Three motor leads, each 2 mm across, drop from a connector base through the motor's housing. The edges of that hole must not chafe them when the machine vibrates.

The hole runs down through the base's floor, where it narrows from 10.5 to 10 across over 4.7 mm. Past the joint it runs on at 10 through the housing's wall, about 11 mm of aluminium in all. Zero is the floor's top face, where the part is pushed in by hand from above. Screw heads stand on that floor, the nearest 7.2 from the hole's axis. Below the hole the leads turn towards a circuit board.

It has to stay in without glue or clip. There may be some oil mist, and it gets as warm as the housing. No water seal is needed here. One a motor, 20,000 a year.

It must be soft to the leads, resist oil and hold itself in, so it is a sleeve moulded in nitrile rubber.

The sleeve is 11.5 long. It covers both edges of the joint and stands just past the housing's inner edge, where the leads bend. Its outside tapers from 10.4 under the flange to 10 at the tip: the tip starts by hand, and at the joint the sleeve is 0.2 larger than the hole, which holds it.

The bore tapers with it, from 8.2 to 7.8, so the wall is 1.1 throughout. Three 2 mm leads need 4.3 when bundled, so they pass easily with their ends stripped and can spread towards their pads.

A flange, 12.4 across and 1 thick, stops the sleeve at the floor and covers the upper edge. It stays 1 mm clear of the nearest screw head. The mould parts at the flange's top.

The part in CadQuery (millimetres):

```python
"""Lead grommet. Lines the leads' way through the pedestal's floor and the housing; z = 0 is the underside of its flange."""

import cadquery as cq

LEAD_HOLE_D = 10
GROMMET_BORE, GROMMET_LONG, GROMMET_FLANGE_D, GROMMET_FLANGE = 7.8, 11.5, 12.4, 1

bore, outside, flange = GROMMET_BORE / 2, LEAD_HOLE_D / 2, GROMMET_FLANGE_D / 2

result = (
    cq.Workplane("XZ")
    .polyline([
        (bore + 0.2, GROMMET_FLANGE),
        (flange, GROMMET_FLANGE),
        (flange, 0),
        (outside + 0.2, 0),
        (outside, -GROMMET_LONG),
        (bore, -GROMMET_LONG),
    ])
    .close()
    .revolve(360, (0, 0), (0, 1))
)
```
